- Guides a lifting bar of a pallet shuttle. Cylinders carry the weight; this part takes side loads only.
- Datum: top of the guide, which is fixed to the body.
- Guide: two composite bushes, 25 bore, 50 long together.
- Bar: its underside has a flat seat, 36 across, 7.5 above the guide when lowered and 47.5 when raised. The plate is 8 thick and takes an M8 screw from above, in a wide hole, so that the part can find its place before it is tightened.
- The floor is 109 below the datum.
- Side load when the shuttle brakes: 0.7 kN, at the bar.
- Movement: 40, on every pallet, in dust and without grease.
- Four in each shuttle, 800 a year.

Bushes without grease want a hard, smooth partner. The post is turned from C45, induction hardened and ground to 24.9 mm. The 0.1 mm of play over 50 mm of bush allows 2 mrad of tilt.

Its length of 96 mm comes from the raised position. There 48.5 mm still lie in the bushes, almost their full length. Lowered, the end stays 20 mm above the floor.

Raised is also the worst case for bending: 0.7 kN × 47.5 mm = 33 N m, or 22 MPa.

A flange, 34 × 5 mm, squares the post to the bar. It has no spigot, so the post can shift on its seat until the M8 screw is tightened. Lowered, the flange stops 2.5 mm above the guide. A relief, 2 mm wide, beside the flange lets the grinding wheel run out, and a 0.8 mm chamfer leads the other end into the bushes.

CAD program (FreeCAD, mm):

```python
"""Post, drawn upside down: z = 0 is the flange's face on the bar's seat, 7.5 above the top of the guide when lowered, and z runs down."""

import FreeCAD as App
import Part
from FreeCAD import Vector

POST_CHAMFER = 0.8
ROD_TAP = 19
GRINDING_RELIEF = (0.6, 2)
BUSH = 25
POST = (BUSH - 0.1, 96, 34, 5)  # a bar's, in two bushes: diameter and length, and those of its flange
PITCH = {3: 0.5, 4: 0.7, 5: 0.8, 6: 1, 8: 1.25, 10: 1.5, 12: 1.75}
DRILL_POINT = 0.3  # 118 degrees: times the diameter
Z = Vector(0, 0, 1)


def drilled(d, depth):
    """Blind holes that end in the drill's point."""
    hole = Part.makeCylinder(d / 2, depth)
    point = Part.makeCone(d / 2, 0, DRILL_POINT * d, Z * depth)
    return hole.fuse(point)


def tapped(m, depth):
    """Blind threads, drilled two pitches deeper."""
    pitch = PITCH[m]
    drill = drilled(tap_drill(m, pitch), depth + 2 * pitch)
    return drill.fuse(Part.makeCylinder(m / 2, depth)).removeSplitter()


def tap_drill(m, pitch):
    return round(m - pitch + 0.001, 1)


def turned(outline):
    """Revolves a closed outline of (diameter, z) about Z."""
    points = [Vector(d / 2, 0, z) for d, z in outline]
    half = Part.Face(Part.makePolygon(points + points[:1]))
    return half.revolve(Vector(0, 0, 0), Z, 360)


def flanged_post(d, length, flange, flange_t):
    relief_d = d - GRINDING_RELIEF[0]
    relief_end = flange_t + GRINDING_RELIEF[1]
    return turned([
        (0, 0),
        (flange, 0),
        (flange, flange_t),
        (relief_d, flange_t),
        (relief_d, relief_end),
        (d, relief_end),
        (d, length - POST_CHAMFER),
        (d - 2 * POST_CHAMFER, length),
        (0, length),
    ])


post = flanged_post(*POST)
post = post.cut(tapped(8, ROD_TAP))

result = post
Part.show(result)
```
